- The body-side half of a rover's two-piece wheel rim. The halves come apart so that a tyre can be changed with hand tools.
- Datum: the plane where the halves meet, on the wheel's axis; depth runs toward the body.
- Tyre: 5-inch bead seat, 127 mm in diameter. The bead's outer face lies at a depth of 41.5 mm. The tyre has an inner tube at 1.5 bar; its valve is in the other half.
- Hub: a 40 mm boss passes through the centre, and a 72 mm flange clamps the rim from the body side.
- Six M6 studs on a 56 mm circle.
- Loads: 441 N radial, 309 N sideways at the tread, and 45 N·m of torque.
- Wet grit and stone chips.
- 240 a year.

A round dish at 240 a year suits spinning: one former, no press tool. DC01 is soft enough to flow over it, and zinc plating guards it afterwards. I use 2 mm sheet.

The floor is flat out to where the wall bends up, so the 72 mm hub flange lies fully on it. The centre hole is 40.3 mm and fits closely round the boss, which centres the rim. The studs have 6.6 mm holes. Each passes on 45 / 0.028 / 6 = 270 N, little for an M6.

From the floor a steep wall goes 23 mm deep and leaves room round the hub. It then slopes outward to the bead seat, whose outer diameter is 127 mm. The seat ends in a flange that holds the bead at 41.5 mm, with its lip turned away from the tyre. All bends have a 3 mm inside radius, and nothing is undercut, so the half comes straight off the former.

One danger needs a warning. The tyre's air pushes the halves apart over a ring from the steep wall, about 90 mm across, to the tyre's widest part, about 197 mm across: 0.15 × π / 4 × (197² − 90²) = 3600 N. If the six nuts are undone with the tyre still hard, the halves can fly apart. So the body side of the slope, which faces whoever undoes the nuts, says "LET AIR OUT BEFORE UNDOING NUTS" in 5 mm letters. They are stamped 0.3 mm deep, after spinning and before plating, because grit would soon wear off paint or a label. Hand punches do it, over a block that fits the tyre side, so that no bump is raised to rub the tube.

CAD program (CadQuery, mm):

```python
"""Inner rim. z = 0 is the floor's face toward the body, 2 mm deep from the plane where the halves meet; z runs toward the body."""

import math
import cadquery as cq

TRACK = 550
WHEEL_Y = TRACK / 2
BEAD_D, BEAD_SPAN, RIM_D, RIM_T, RIM_BEND_R = 127, 64, 148, 2, 3  # 5-inch bead seat
RIM_SPLIT_Y = WHEEL_Y + 9.5  # where the two halves meet
RIM_STUD_R = 28
RIM_STUD_COUNT = 6
HUB_BOSS_D = 40
CLEAR = {2.5: 2.9, 3: 3.4, 4: 4.5, 5: 5.5, 6: 6.6, 8: 9}  # ISO 273 medium
WARNING = "LET AIR OUT BEFORE UNDOING NUTS"
LETTER_SIZE, LETTER_DEPTH, LETTER_PITCH = 7, 0.3, 7  # this font size gives capitals 5 mm high; the pitch is in degrees


def polar(r, degrees):
    return r * math.cos(math.radians(degrees)), r * math.sin(math.radians(degrees))


RIM_STUDS = [polar(RIM_STUD_R, (k + 0.5) * 360 / RIM_STUD_COUNT) for k in range(RIM_STUD_COUNT)]


def strip(points, radius, t):
    """The section of bent sheet: t thick to the left of a line through the points, whose corners have the inside radius."""
    near = [cq.Vector(*p) for p in points]
    ways = [(b - a).normalized() for a, b in zip(near, near[1:])]
    lefts = [cq.Vector(-w.y, w.x) for w in ways]
    mitres = [lefts[0], *((a + b) * (1 / (1 + a.dot(b))) for a, b in zip(lefts, lefts[1:])), lefts[-1]]
    far = [p + m * t for p, m in zip(near, mitres)]
    section = cq.Sketch().polygon([*near, *far[::-1], near[0]])
    for k, (a, b) in enumerate(zip(ways, ways[1:]), 1):
        inside, outside = (far[k], near[k]) if a.cross(b).z > 0 else (near[k], far[k])
        for corner, r in ((inside, radius), (outside, radius + t)):
            section = section.vertices(cq.selectors.NearestToPointSelector(corner.toTuple())).fillet(r).reset()
    return section


def rim_line(dish, depth):
    """The hollow side of a rim half, (r, z) from its floor: the dish, the bead seat and the flange."""
    seat = BEAD_D / 2 - RIM_T
    return [(HUB_BOSS_D / 2 + 0.15, 0), *dish, (seat, depth - 10), (seat, depth), (RIM_D / 2 - 5, depth), (RIM_D / 2 - 1, depth + 3.5)]


INNER_RIM = rim_line([(40, 0), (43, 23)], RIM_SPLIT_Y - WHEEL_Y + BEAD_SPAN / 2)


def rim_section(line):
    return strip(line[::-1], RIM_BEND_R, RIM_T)


def letter_plane(k):
    """The bottom of the warning's letter k, in the body side of the slope, with z pointing out and the letter's top away from the axis."""
    (r0, z0), (r1, z1) = INNER_RIM[2:4]
    angle = -k * LETTER_PITCH
    face = cq.Plane(
        origin=(*polar((r0 + r1) / 2, angle), (z0 + z1) / 2),
        xDir=(*polar(1, angle - 90), 0),
        normal=(*polar(z0 - z1, angle), r1 - r0),
    )
    return cq.Plane(face.origin - face.zDir * LETTER_DEPTH, face.xDir, face.zDir)


def letter_stamp(letter):
    """A letter 1 mm thick, centred on its outline."""
    stamp = cq.Compound.makeText(letter, LETTER_SIZE, 1)
    middle = stamp.BoundingBox().center
    return stamp.translate(cq.Vector(-middle.x, -middle.y, 0))


half = cq.Workplane("XZ").placeSketch(rim_section(INNER_RIM)).revolve(360, (0, 0, 0), (0, 1, 0))
half = half.cut(cq.Workplane("XY").pushPoints(RIM_STUDS).circle(CLEAR[6] / 2).extrude(12, both=True))
for k, letter in enumerate(WARNING, 1):
    if letter != " ":
        half = half.cut(cq.Workplane(obj=letter_stamp(letter).moved(cq.Location(letter_plane(k)))))  # stamped

result = half
```
